The open end of a 25 mm air cylinder needs a closure that also guides and seals its 10 mm rod. Measure outward from the face where the piston stops.

- Housing: 26 H8 seat from 0.3 to 6.5 mm, then a 30° cone to a 27 mm mouth at 7.4 mm. The housing ends at 12 mm.
- A retaining ring bears on the closure at 8.7 mm. Its lugs leave 20 mm free in the middle, and it needs some end play to snap in.
- Air enters through the seat wall between 0.55 and 2.05 mm, and must reach the piston.
- To be housed: bush 10 x 16 x 6 (s7 outside); rod seal 10 x 14 x 3.2 with a wiper 12.2 mm wide at its base, standing 1.4 mm further out; O-ring 23 x 1.5 against the seat.
- The piston's buffer lands on a ring of 16 to 20.6 mm.
- 10 bar, 491 N outward, knocks of 0.15 J.
- 10,000 a year.

Bush, rod seal and O-ring must share one axis, so I turn this part from 6061-T6 bar, with all their seats cut in one chucking. It is then anodised.

The stop face is a nose of 22.5 mm. It takes the buffer and leaves a 1.75 mm gap all round for the incoming air. Behind it, 25.94 mm fits the housing's seat. The O-ring groove has a 23.6 mm floor, which squeezes the 1.5 mm cord by a fifth. A 26.8 mm flange ends at 8.7 mm under the retaining ring, and its cone stops 0.25 mm short of the housing's, so the ring can snap in.

Inside, the 16 H7 bush seat comes first, then a 14 mm seal seat 3.5 mm long. The seal goes straight in and the bush shuts it in. A 1 mm lip with a 12.4 mm opening holds it outward: 75 N at 10 bar gives 1.7 MPa in shear. The 17 mm boss stays clear of the ring's lugs.

The model, in OpenSCAD:

```openscad
// Front cover.

$fn = 96;

STROKE = 10;
LEAD_ANGLE = 30;  // lead-ins for the seals in body and cover
LEAD_SLOPE = tan(LEAD_ANGLE);
LENGTH = 42;
FLOOR = 5;
SEAT_D = 26;  // H8 seat of the cover
MOUTH_D = 27;
MOUTH_Z = 37.4;  // where the cone from the seat reaches the mouth
SEAT_END_Z = MOUTH_Z - (MOUTH_D - SEAT_D) / 2 / LEAD_SLOPE;
RING_GROOVE_WIDTH = 1.3;
RING_GROOVE_LIP = 2.1;
RING_GROOVE_Z = LENGTH - RING_GROOVE_LIP - RING_GROOVE_WIDTH;
PISTON_HALF = 7.5;  // middle of the piston to the top of a buffer
PISTON_Z = FLOOR + PISTON_HALF;
RING_THICKNESS = 1.2;
RING_Z = RING_GROOVE_Z + RING_GROOVE_WIDTH - RING_THICKNESS;
COVER_Z = PISTON_Z + PISTON_HALF + STROKE;
COVER_PLAY = 0.06;  // in the seat
FLANGE_PLAY = 0.2;  // in the mouth
COVER_END_PLAY = 0.25;  // lets the retaining ring in; the air holds the cover out against it
NOSE_D = 22.5;  // leaves a ring gap for the front port's air
NOSE_LENGTH = 2.4;
COVER_RIM = RING_Z - COVER_Z;
COVER_LENGTH = 10.5;
BOSS_D = 17;
COVER_CHAMFER = 0.3;
ORING_CORD = 1.5;
ORING_GROOVE_D = 23.6;
ORING_GROOVE_WIDTH = 2;
ORING_Z = 4.8;
BUSH_OD = 16;  // sintered bush in an H7 seat; its end closes the rod seal's seat
BUSH_LENGTH = 6;
SEAL_SEAT_D = 14;  // open to the inner side: the seal is pushed straight in, heel first
SEAL_SEAT_LENGTH = 3.5;
SEAL_SEAT_END = BUSH_LENGTH + SEAL_SEAT_LENGTH;
SEAL_LEAD_LENGTH = 0.3;
WIPER_BORE = 12.4;

function reversed(points) = [for (i = [len(points) - 1 : -1 : 0]) points[i]];

// Radius and height of the cover's outside: from the stop face over nose, seat and cone,
// and on from the flange to the end of the boss.
function cover_outline() =
    let (
        seat_r = (SEAT_D - COVER_PLAY) / 2,
        flange_r = (MOUTH_D - FLANGE_PLAY) / 2,
        c = COVER_CHAMFER,
        cone_foot = SEAT_END_Z + COVER_END_PLAY - COVER_Z - COVER_PLAY / 2 / LEAD_SLOPE,
        cone_top = cone_foot + (flange_r - seat_r) / LEAD_SLOPE
    )
    [
        [NOSE_D / 2 - c, 0],
        [NOSE_D / 2, c],
        [NOSE_D / 2, NOSE_LENGTH],
        [seat_r - c, NOSE_LENGTH],
        [seat_r, NOSE_LENGTH + c],
        [seat_r, cone_foot],
        [flange_r, cone_top],
        [flange_r, COVER_RIM - c],
        [flange_r - c, COVER_RIM],
        [BOSS_D / 2, COVER_RIM],
        [BOSS_D / 2, COVER_LENGTH - c],
        [BOSS_D / 2 - c, COVER_LENGTH]
    ];

// Radius and height of the cover's inside, from the stop face: the bush's seat,
// the rod seal's seat and the wiper's mouth.
function cover_bore() =
    let (
        bush_r = BUSH_OD / 2,
        seal_r = SEAL_SEAT_D / 2,
        wiper_r = WIPER_BORE / 2,
        c = COVER_CHAMFER
    )
    [
        [bush_r + c, 0],
        [bush_r, c],
        [bush_r, BUSH_LENGTH],
        [seal_r + SEAL_LEAD_LENGTH * LEAD_SLOPE, BUSH_LENGTH],
        [seal_r, BUSH_LENGTH + SEAL_LEAD_LENGTH],
        [seal_r, SEAL_SEAT_END],
        [wiper_r, SEAL_SEAT_END],
        [wiper_r, COVER_LENGTH - c],
        [wiper_r + c, COVER_LENGTH]
    ];

module cover() {
    rotate_extrude()
        difference() {
            polygon(concat(cover_outline(), reversed(cover_bore())));
            translate([ORING_GROOVE_D / 2, ORING_Z - ORING_GROOVE_WIDTH / 2])
                square([ORING_CORD, ORING_GROOVE_WIDTH]);
        }
}

cover();
```
